A track idler's axle slides in a slot and must be held against the track's pull. This part joins the axle to an adjusting stud; 3,200 are needed a year.

Take the axle's centre on the fork's outer face as datum. The axle is an M12 bolt, square to that face, whose nut or head clamps this part through a 24 mm washer. The stud is 10 mm in diameter, is fixed to this part for good, runs parallel to the slot and lies 18 mm out from the face. It pushes on a fixed lug.

The idler needs 68 mm of travel for fitting the track. With it slid fully in, the nearest nut on the lug stands 30 mm from the axle's centre.

The stud's thrust reaches 1.43 kN at the drive's peak. Mud and water all year.

Thrust arrives 18 mm above the face on which the axle is clamped, so the part is an angle: one leg under the nut, one upright for the stud. It is laser cut from 6 mm S235, to which the stud is welded, and folded once.

The upright spans 22 to 28 mm from the axle. That leaves 2 mm to the lug's nut with the idler fully in. On the other side the fold begins 16 mm from the axle, so the 24 mm washer lies flat with 4 mm to spare.

The thrust bends the leg between washer and fold: 1.43 kN × 15 mm = 21.5 N m. At 30 mm wide and 6 mm thick it carries 21.5 N m / 180 mm³ = 119 MPa, half of the steel's yield.

The stud's 10.2 mm hole comes within 1 mm of the fold and would be pulled oval by it. It is therefore drilled after folding, and so is the 13 mm axle hole. The outer corners are rounded to 10 mm.

The stud is welded on the axle's side of the upright, since a bead on the lug's side would fill the 2 mm left to the nut. Against mud and water the part is zinc plated and passivated black after welding.

The part in CadQuery (millimetres):

```python
"""Tension eye. An angle under the axle's nut or head: z points out from the fork's face, x toward the lug."""

import cadquery as cq

CRANK_T = 6
CLEAR = {4: 4.5, 5: 5.5, 6: 6.6, 8: 9, 10: 11, 12: 13}  # clearance holes
STUD_OUT = 18
STUD_HOLE = 10.2
EYE_REACH = 22

# The bend's inside radius is the strip's thickness
eye = (
    cq.Workplane("XZ")
    .moveTo(-15, 0)
    .lineTo(EYE_REACH - CRANK_T, 0)
    .tangentArcPoint((2 * CRANK_T, 2 * CRANK_T))
    .lineTo(EYE_REACH + CRANK_T, STUD_OUT + 13)
    .lineTo(EYE_REACH, STUD_OUT + 13)
    .lineTo(EYE_REACH, 2 * CRANK_T)
    .tangentArcPoint((-CRANK_T, -CRANK_T))
    .lineTo(-15, CRANK_T)
    .close()
    .extrude(15, both=True)
    .edges("(|Z and <X) or (|X and >Z)")
    .fillet(10)
)
eye = eye.cut(cq.Workplane("XY").circle(CLEAR[12] / 2).extrude(CRANK_T))
eye = eye.cut(
    cq.Workplane("YZ", origin=(EYE_REACH, 0, STUD_OUT)).circle(STUD_HOLE / 2).extrude(CRANK_T)
)

result = eye
```
